Upright side bar of a glazed window sash, 747 x 340 mm outside. It meets a rail at top and bottom, and the rails should use the same stock. Measure inward from the sash's outer edge and back from its room face.

- Hinge arm: steel strip 15 mm wide, lying on a face 8 mm in, centred 13 mm back. Its 4 x 20 mm screws sit 36, 76 and 156 mm below the top.
- Each hinge passes 46 N of wind load, and 14.5 N m when the open sash is pushed.
- Seal: a bulb touches the sash 22 mm back, from 7 to 13 mm in.
- Glass unit: 19 mm thick, its edge 35 mm in, its room face 7 mm back, on tape squeezed to 1.5 mm.
- Glazing bead: its snap leg, 10 mm long and 1.5 mm thick with a 0.5 mm barb behind, enters from the glass side, 3.5 mm back.
- Rain runs down the outside.
- 40,000 sash uprights a year, in two hands.

Extruded PVC suits a bar whose section must also serve the rails; mitred ends weld into closed corners. The bar is drawn as welded: each end is sawn 3 mm longer, 346 mm in all, and the extra melts off on the hot plate. The hinge decides the inside. Each arm screw has to hold in plastic, so it crosses two walls of 4 mm with a small chamber between them, in 3.2 mm pilots.

The sealing face gets a rib that reaches out to 5.5 mm, which is 1.5 mm past the bulb's edge. The rib's flank lies 20.5 mm back, exactly where the arm's edge comes, so it also locates the arm for screwing.

The glass pocket's floor is 31 mm in, leaving 4 mm round the glass, and a ledge behind carries the tape. The bead's groove has a heel that stops the leg from moving toward the room and a catch for its barb. A 2 mm nose on the weather edge throws rain clear of the seal.

The part in OpenSCAD (millimetres):

```openscad
/* Left stile, seen from the room. It lies along X about its middle, with its top toward +X; Y runs inward from the outer edge, Z back from the room face. */

$fn = 96;
eps = 0.01;

HEIGHT = 406;
WALL = 2;
WEB = 1.5;
THICK = 4;
INSET = 33;
SASH_AT = 99;
SASH_DEPTH = 37;
SASH_H = HEIGHT - 2 * INSET;
LIP = 8;
RECESS = 1;
REBATE = 18;
REBATE_DEPTH = 22;
POCKET = 31;
SIGHT = 46;
SEAL_RIB = 2.5; // widens the sealing face past the bulb, and locates the hinge arm
DRIP = 2; // a nose on the weather edge sheds the rain clear of the seal
GLASS_DEPTH = 7;
PANE = 3;
GAP = 13;
GLASS_EDGE = 35;
TAPE_GAP = 1.5;
GLASS_BACK = GLASS_DEPTH + 2 * PANE + GAP;
LEDGE = GLASS_BACK + TAPE_GAP;
// the bead's snap leg; its barb slopes both ways, so that it pries out
LEG_TIP = 21;
LEG_DEPTH = 3.5;
LEG_T = 1.5;
CATCH = 23.5;
BARB = 0.5;
TRACK_AT = 112;
PLAY = 0.3;
PIVOT_DROP = 6;
BAR_SCREWS = [30, 70, 150];
PILOT = 3.2;
PILOT_DEPTH = 14;

// A quarter arc that rounds a square corner, counterclockwise from the start angle
function fillet(corner, r, start) =
    let (centre = corner - r * sqrt(2) * [cos(start + 45), sin(start + 45)])
    [for (i = [0 : $fn / 4]) let (a = start + i * 360 / $fn) centre + r * [cos(a), sin(a)]];

// The rounded end of a web that points to the outer edge
function web_end(tip, at) = concat(fillet([tip, at], 0.7, 90), fillet([tip, at - WEB], 0.7, 180));

// A rectangle between its sides
module patch(x0, x1, y0, y1) {
    translate([x0, y0]) square([x1 - x0, y1 - y0]);
}

module sash_section() {
    slot = LEG_DEPTH + LEG_T + BARB + PLAY;
    nose = web_end(REBATE - DRIP, SASH_DEPTH);
    rib = web_end(LIP - SEAL_RIB, REBATE_DEPTH);

    difference() {
        polygon([
            each fillet([0, RECESS], 0.8, 180), [LIP, RECESS], [LIP, 0],
            each fillet([POCKET, 0], 0.8, 270), [POCKET, LEDGE], [SIGHT, LEDGE], [SIGHT, LEDGE + WALL],
            [GLASS_EDGE + WALL, SASH_DEPTH], each nose, [REBATE, SASH_DEPTH - WEB], [REBATE, REBATE_DEPTH], each rib,
            [LIP, REBATE_DEPTH - WEB], [LIP, RECESS + WALL], [0, RECESS + WALL]
        ]);

        // Three chambers, so that every screw passes two thick walls
        patch(LIP + WALL, REBATE, THICK, GLASS_DEPTH);
        patch(LIP + THICK, REBATE + WALL - THICK, GLASS_DEPTH + THICK, REBATE_DEPTH - WALL);
        polygon([
            [REBATE + WALL, slot + WEB], [POCKET - WALL, slot + WEB], [POCKET - WALL, LEDGE + WALL], [SIGHT - 3, LEDGE + WALL],
            [GLASS_EDGE + 1, SASH_DEPTH - WALL], [REBATE + WALL, SASH_DEPTH - WALL]
        ]);

        // The bead's groove, with a heel and a catch
        patch(LEG_TIP - 1, POCKET + eps, LEG_DEPTH - BARB - PLAY, slot);
    }
    patch(POCKET - WEB, POCKET, WALL, LEG_DEPTH);
    patch(CATCH, CATCH + WEB, LEG_DEPTH + LEG_T, slot + eps);
}

length = SASH_H;

// Long enough for the mitres to trim both ends
module sash_bar() {
    rotate([90, 0, 90])
        linear_extrude(length + 1, center = true)
            sash_section();
}

// Both ends are mitred at 45 degrees
module mitres() {
    linear_extrude(2 * (SASH_DEPTH + 1), center = true)
        polygon([[-length / 2 - 1, -1], [length / 2 + 1, -1], [0, length / 2]]);
}

module stile_pilots() {
    for (y = BAR_SCREWS)
        translate([SASH_H / 2 - PIVOT_DROP - y, LIP - eps, TRACK_AT - SASH_AT])
            rotate([-90, 0, 0])
                cylinder(d = PILOT, h = PILOT_DEPTH + eps);
}

difference() {
    intersection() {
        sash_bar();
        mitres();
    }
    stile_pilots();
}
```
